In a pneumatic gripper this part links the piston to two finger cams, pulling with 158 N and pushing with 188 N over a 15.3 mm stroke; 1,000 a year are needed. Measured from the line of its two 3 x 11.8 mm needle pins, which stand 9 mm either side of the axis and carry rollers 5.6 mm long in all, of which the top 0.4 mm is a flange above the tongue, the 5 mm thick cam tongues reach 9.7 mm back, an 8 mm bush and O-ring run on it anywhere from 14.6 to 38.2 mm back, and the piston's M5 thread starts 41.6 mm back, behind an 8 mm pilot bore. Its front end slides in a 10.1 mm high slot with round-ended ways, 24.5 mm across, 12.6 mm high and 3 mm in corner radius, which take about 340 N of side thrust, and at the stroke's ends it has 5.1 mm of room ahead of the pins and 13.6 mm behind. The ways' side walls begin 0.1 mm behind the pins at the rear end of the stroke, and 15.4 mm behind them at the front end, where the side thrust is at most 47 N.

Head and stem are one piece of stainless 420, turned from bar, so no joint lies between the pins and the stem. The head is then milled, and only the stem is hardened and ground, to 7.95 mm. A relief behind the head gives the grinding wheel its run-out.

The head is 24.42 mm wide and its sides follow the ways, which take the side thrust close to the pins. Over the last 2.7 mm of the forward stroke the head is out of the ways, and the stem carries the thrust to its bush, 32 mm behind the pins: 47 x 32 / 49 = 31 MPa of bending, which is little for this steel. A taper at the back of the head leads it in again. Its thickness of 9.8 mm, in the 10.1 mm slot, keeps the rod from turning. It runs from 3.5 mm ahead of the pins to 12.7 mm behind, inside the room at both ends. A fork 5.75 mm high, reaching 10.2 mm behind the pins, clears the rollers, and the tongues by half a millimetre.

Each needle slips through the upper cheek and is tight by 0.008 mm in the lower one only, which can rest on an anvil. Pressing therefore doesn't squeeze the fork shut.

The stem tapers to 7.1 mm at its end to enter the O-ring. The 3.8 mm neck between shoulder and thread sees 158 / 11.3 = 14 MPa from the pull.

CAD program (CadQuery, mm):

```python
"""Rod."""

import cadquery as cq

LEAD = 0.3  # lead-in chamfer of bores, pins and shafts
PIVOT_X = 17
GUIDE_W = 24.5
POCKET_R = 3
WAY_H = 12.6
ROD_D = 8
BORE_FLOOR = 45.8
ROOT_R = 0.5  # at the foot of the tongue and of the fork
ROLLER_SPAN = 18
AT_OPEN = -9.4
HEAD_T, GUIDE_PLAY = 9.8, 0.08  # the body's anodising takes 0.025 of the play
HEAD_W = GUIDE_W - GUIDE_PLAY
HEAD_FRONT, HEAD_BACK, FORK_END = -3.5, 12.7, 10.2
HEAD_D, HEAD_LEAD_D, HEAD_LEAD_L = 26, 24.2, 1.6  # turned lead-in to the ways
FORK_LOW, FORK_HIGH = -2.65, 3.1  # the cheeks' inner faces; the upper one clears the rollers' flanges
FORK_W, FORK_Z = FORK_HIGH - FORK_LOW, (FORK_HIGH + FORK_LOW) / 2
NEEDLE_D = 3
NEEDLE_SLIP, NEEDLE_PRESS = 0.01, 0.008  # free in the upper cheek, tight only in the lower one, which lies on the anvil
RELIEF_D, RELIEF_W = 7.4, 1.2  # run-out for the grinding wheel
ROD_M, ROD_THREAD_L, NECK_D, NECK_W = 5, 6.8, 3.8, 1.5
ROD_LEAD_D, ROD_LEAD_L = 7.1, 0.9  # lead-in through the rod seal
ROD_RUN = 0.05
BUMPER_T = 1.5
BUMPER_SEAT = 1.2
BUMPER_PROUD = BUMPER_T - BUMPER_SEAT
PILOT_DEPTH = 3.1
PISTON_OFFSET = BORE_FLOOR + BUMPER_PROUD - PIVOT_X - AT_OPEN  # from the drive pins
ROD_SHOULDER = PISTON_OFFSET + PILOT_DEPTH


def half_section(*corners):
    """Half of a round piece's section, from corners (station, diameter), to revolve about x."""
    return cq.Workplane("XY").polyline([(x, d / 2) for x, d in corners]).close()


def head_outline():
    """The crosshead seen from the front: its sides follow the ways."""
    return (
        cq.Sketch()
        .rect(HEAD_W, WAY_H - GUIDE_PLAY)
        .vertices()
        .fillet(POCKET_R - GUIDE_PLAY / 2)
        .reset()
        .rect(HEAD_D, HEAD_T, mode="i")
    )


stem, tip = ROD_D - ROD_RUN, ROD_SHOULDER + ROD_THREAD_L
rod = half_section(
    (HEAD_FRONT, 0), (HEAD_FRONT, HEAD_D), (HEAD_BACK - HEAD_LEAD_L, HEAD_D), (HEAD_BACK, HEAD_LEAD_D),
    (HEAD_BACK, RELIEF_D), (HEAD_BACK + RELIEF_W, RELIEF_D),
    (HEAD_BACK + RELIEF_W, stem), (ROD_SHOULDER - ROD_LEAD_L, stem), (ROD_SHOULDER, ROD_LEAD_D), (ROD_SHOULDER, NECK_D),
    (ROD_SHOULDER + NECK_W, NECK_D), (ROD_SHOULDER + NECK_W, ROD_M), (tip - 2 * LEAD, ROD_M), (tip, ROD_M - 4 * LEAD), (tip, 0),
).revolve(360, (0, 0, 0), (1, 0, 0))
rod = rod.intersect(
    cq.Workplane("YZ", origin=(HEAD_FRONT, 0, 0)).placeSketch(head_outline()).extrude(tip - HEAD_FRONT)
)
rod = rod.cut(
    cq.Workplane("YZ", origin=(HEAD_FRONT, 0, FORK_Z)).rect(HEAD_D, FORK_W).extrude(FORK_END - HEAD_FRONT)
)
rod = rod.edges("|Y").filter(lambda e: abs(e.Center().x - FORK_END) < LEAD).fillet(ROOT_R)
rod = rod.edges("|Y and <X").filter(lambda e: abs(e.Center().z) < FORK_HIGH + LEAD).chamfer(LEAD)

needles = [(0, -ROLLER_SPAN / 2), (0, ROLLER_SPAN / 2)]
rod = (
    rod.copyWorkplane(cq.Workplane("XY", origin=(0, 0, HEAD_T / 2)))
    .pushPoints(needles)
    .hole(NEEDLE_D - NEEDLE_PRESS, HEAD_T)
    .pushPoints(needles)
    .cskHole(NEEDLE_D + NEEDLE_SLIP, NEEDLE_D + 2 * LEAD, 90, HEAD_T / 2)
)

result = rod
```
